Between lifts, a 2.8 m long panel lifter stands on two folding legs. This part is what each leg stands on.

The datum is the leg's centre. Two flat bars, 50 wide along the beam and 10 thick, come down on it with their inner faces 90 apart across the beam. A 4 mm rib, 75 long, runs outward from each bar along the middle. Each leg carries 1.1 kN, and the lifter's centre of gravity is about 400 mm above the ground, which may be soft.

The leg turns on a pivot 255 above the ground and 35 above the beam's underside, and swings up until this part meets the beam. It then lies between two rows of pads whose rails leave 282 mm free on each side of the centre. We need 80 a year, for outdoor use.

Tipping sideways is the main risk, so the foot is as long across the beam as the folded position allows: 510 mm, which leaves 27 mm to the rails on each side. With the centre of gravity 400 mm up, the lifter stands until it leans atan(255/400), about 32 degrees, provided that the foot's ends stay straight.

It is a flat S355 plate, laser-cut and welded to the bars and ribs. At 90 mm wide it spreads 1.1 kN to about 25 kPa on soft ground. A wider foot would meet the beam sooner; this one lets the leg fold by 72 degrees.

The ribs stiffen the middle, so only the outer 125 mm on each side bends freely. On even ground 4 mm of plate would carry that at about 60 MPa. On uneven ground 4 mm is too thin: the lifter can rock on two opposite ends, each with 1.1 kN at 125 mm from its rib, and 1100 × 125 / (90 × 4² / 6) is about 570 MPa, where S355 yields at 355. Such ends would also bend for good before the lifter leans 32 degrees. So the plate is 6 mm thick, which brings the 570 MPa down to about 255. The bars' designer is asked to end them 2 mm higher than a 4 mm plate would need, so that the pivot stays at 255. The ends taper to 45 mm, with 8 mm corner radii, and there is a 13 mm hole near each end.

CAD program (OpenSCAD, mm):

```openscad
// Foot.

$fn = 96;

eps = 0.01;
SIDES = [-1, 1];  // near, far
FOOT_W = 90;
FOOT_LENGTH = 510;
FOOT_T = 6;  // either end can carry the leg's whole load

// A polygon with round corners.
module rounded(points, radius) {
    offset(r = radius) offset(delta = -radius) polygon(points);
}

w = FOOT_W / 2;
l = FOOT_LENGTH / 2;
half = [[w, l - 60], [w / 2, l], [-w / 2, l], [-w, l - 60]];

difference() {
    linear_extrude(FOOT_T)
        rounded(concat(half, -half), 8);
    for (s = SIDES)
        translate([0, s * (l - 30), -eps])
            cylinder(d = 13, h = FOOT_T + 2 * eps);
}
```
